Housing of a small pneumatic gripper: it carries two jaws and contains their air cylinder. Datum: pivot axis z at mid-thickness, y toward the clamp.

- Clamp: 10 mm h9, from y = 14.5 to 29.5. M5 fitting with face seal in the end.
- Jaws: 4 mm thick, both on the pivot. Opening ends with their tails at x = ±6.8, just beyond y = 4.8; closing ends on a face at y = 4.8.
- Two pistons, 7.88 mm, back to back along x at y = 9.7. Their seals need an 8 mm bore out to x = ±5.5 and are 8.3 mm across when free of it. Air enters between them.
- Axle foot, 6.54 mm, at the rear; its 45° shoulder needs a seat.
- Disc at the front: 16.3 mm flange, underside at z = 4.4; 9.55 mm spigot.
- Loads: 6 bar; 270 N on a tail's stop.
- Room: 24 mm wide, 12 mm thick.
- 1,500 a year.

One block has to be shank, cylinder and hinge. I take 7075-T6 flat bar, turn the shank and port, and mill the rest; anodising brings the 9.96 mm shank up to size.

The head is 20 × 10 mm. A 4.15 mm slot gives the jaws 0.15 mm of side play before anodising and leaves cheeks 2.9 mm thick. Between them a web stays round the cylinder. Its ends at x = ±6.8 and its floor at y = 4.8 are the jaws' stops.

The slot cuts into both ends of the bore. There the bore widens to 8.4 mm, so that a seal, 8.3 mm across, clears the slot's edges; a 15° cone then leads it into the 8 mm cylinder.

The disc's recess is only 0.6 mm deep, which leaves 0.65 mm of wall over the bore: 0.6 MPa × 4 / 0.65 = 4 MPa. The seats are 6.5 and 9.5 mm, for press fits, with 0.3 mm chamfers. The rear one's inner chamfer seats the axle's shoulder.

CAD program (build123d, mm):

```python
"""Body."""

from math import radians, tan
from build123d import *

WIDTH = 20
THICK = 10
SHOULDER_Y = 14.5
NOSE_R = 10.1
EDGE = 0.8                  # chamfer round both faces
LEAD = 0.3                  # lead-in of bores and spigots
SHANK_D = 9.96              # 10 h9 once anodised, for the 10 mm clamps of end-of-arm tools
SHANK_L = 15
SHANK_CHAMFER = 0.5
SHANK_ROOT_R = 0.4
PORT_D = 5                  # M5 air port, ISO 261, for a fitting with a face seal
PORT_PITCH = 0.8
PORT_DEPTH = 6
PORT_DRILL_DEPTH = 10
PASSAGE_D = 2
DRILL_POINT = 140
BORE_Y = 9.7
BORE_D = 8                  # the cylinder
MOUTH_D = 8.4               # its slotted ends are wider than a fitted seal, which is 8.3 across
MOUTH_LEAD = 0.4            # length of the chamfer at each mouth
SEAL_ANGLE = 15             # slope of that chamfer, and of the cone from mouth to cylinder
SLOT = 4.15                 # leaves the jaws 0.1 of side play once both are anodised
WEB_Y = 4.8                 # floor of the jaw slot, and each jaw's closing stop
WEB_X = 6.8                 # the web round the cylinder and its lead-ins reaches this far each way, and the open jaws stop here
RECESS_D = 16.4
RECESS_CHAMFER = 0.4
RECESS_DEPTH = 0.6
SPIGOT_D = 9.5              # seat of the disc
FOOT_D = 6.5                # seat of the axle


def point_length(d, angle=DRILL_POINT):
    """Length of a drill's point."""
    return d / 2 / tan(radians(angle / 2))


def rim(part, d, z):
    """The circular edge of this diameter at this height."""
    return part.edges().filter_by(GeomType.CIRCLE).filter_by(lambda e: abs(2 * e.radius - d) + abs(e.arc_center.Z - z) < 0.001)


def corner(sketch, at):
    return sketch.vertices().sort_by_distance(at)[0]


END_Y = SHOULDER_Y + SHANK_L
SEAL_LEAD = (MOUTH_D - BORE_D) / 2 / tan(radians(SEAL_ANGLE))
ENTRY_D = MOUTH_D + 2 * MOUTH_LEAD * tan(radians(SEAL_ANGLE))
FLANGE_Z = THICK / 2 - RECESS_DEPTH

half, top, core = WIDTH / 2, THICK / 2, (PORT_D - PORT_PITCH) / 2
with BuildPart() as body:
    # Head: a chamfered bar whose nose is rounded about the pivot
    with BuildSketch(Plane.XZ.offset(-SHOULDER_Y)) as section:
        Rectangle(WIDTH, THICK)
        chamfer(section.vertices(), EDGE)
    extrude(amount=SHOULDER_Y + NOSE_R + EDGE)
    with BuildSketch(Plane.XZ):
        Polygon((NOSE_R - 2 * EDGE, -top - EDGE), (WIDTH, -top - EDGE), (WIDTH, top + EDGE),
                (NOSE_R - 2 * EDGE, top + EDGE), (NOSE_R, top - EDGE), (NOSE_R, EDGE - top), align=None)
    revolve(axis=-Axis.Z, revolution_arc=180, mode=Mode.SUBTRACT)
    # Shank, with a root radius that the two faces cut through
    with BuildSketch() as shank:
        with Locations((0, SHOULDER_Y)):
            Rectangle(SHANK_D / 2, SHANK_L, align=Align.MIN)
            Rectangle(SHANK_D / 2 + 2 * SHANK_ROOT_R, EDGE, align=(Align.MIN, Align.MAX))
        chamfer(corner(shank, (SHANK_D / 2, END_Y)), SHANK_CHAMFER)
        fillet(corner(shank, (SHANK_D / 2, SHOULDER_Y)), SHANK_ROOT_R)
    revolve(axis=Axis.Y)
    Box(2 * WIDTH, 3 * END_Y, THICK, mode=Mode.INTERSECT)
    # Air port and passage
    with BuildSketch():
        Polygon((0, BORE_Y), (PASSAGE_D / 2, BORE_Y),
                (PASSAGE_D / 2, END_Y - PORT_DRILL_DEPTH - point_length(2 * core - PASSAGE_D)),
                (core, END_Y - PORT_DRILL_DEPTH), (core, END_Y - PORT_DEPTH), (PORT_D / 2, END_Y - PORT_DEPTH),
                (PORT_D / 2, END_Y - LEAD), (PORT_D / 2 + LEAD, END_Y), (0, END_Y), align=None)
    revolve(axis=Axis.Y, mode=Mode.SUBTRACT)
    # Cylinder, with a wider, chamfered mouth and a lead-in for the seal at each end
    with BuildSketch(Plane.XY.shift_origin((0, BORE_Y, 0))):
        Polygon((0, 0), (half, 0), (half, ENTRY_D / 2), (half - MOUTH_LEAD, MOUTH_D / 2), (WEB_X, MOUTH_D / 2),
                (WEB_X - SEAL_LEAD, BORE_D / 2), (0, BORE_D / 2), align=None)
        mirror(about=Plane.YZ)
    revolve(axis=Axis((0, BORE_Y, 0), (1, 0, 0)), mode=Mode.SUBTRACT)
    # Jaw slot, which runs into the mouths on both sides of the web
    with BuildSketch():
        with Locations((0, BORE_Y)):
            Rectangle(2 * WIDTH, BORE_Y + 2 * NOSE_R, align=(Align.CENTER, Align.MAX))
        with Locations((0, WEB_Y)):
            Rectangle(2 * WEB_X, BORE_Y, align=(Align.CENTER, Align.MIN), mode=Mode.SUBTRACT)
    extrude(amount=SLOT / 2, both=True, mode=Mode.SUBTRACT)
    # Seats of the disc in the front cheek and of the axle in the rear cheek
    with Locations((0, 0, top)):
        CounterBoreHole(SPIGOT_D / 2, RECESS_D / 2, RECESS_DEPTH, depth=top)
        Hole(FOOT_D / 2)
    chamfer(rim(body, RECESS_D, top), RECESS_CHAMFER)
    chamfer(rim(body, SPIGOT_D, FLANGE_Z) + rim(body, FOOT_D, -SLOT / 2) + rim(body, FOOT_D, -top), LEAD)

result = body.part
```
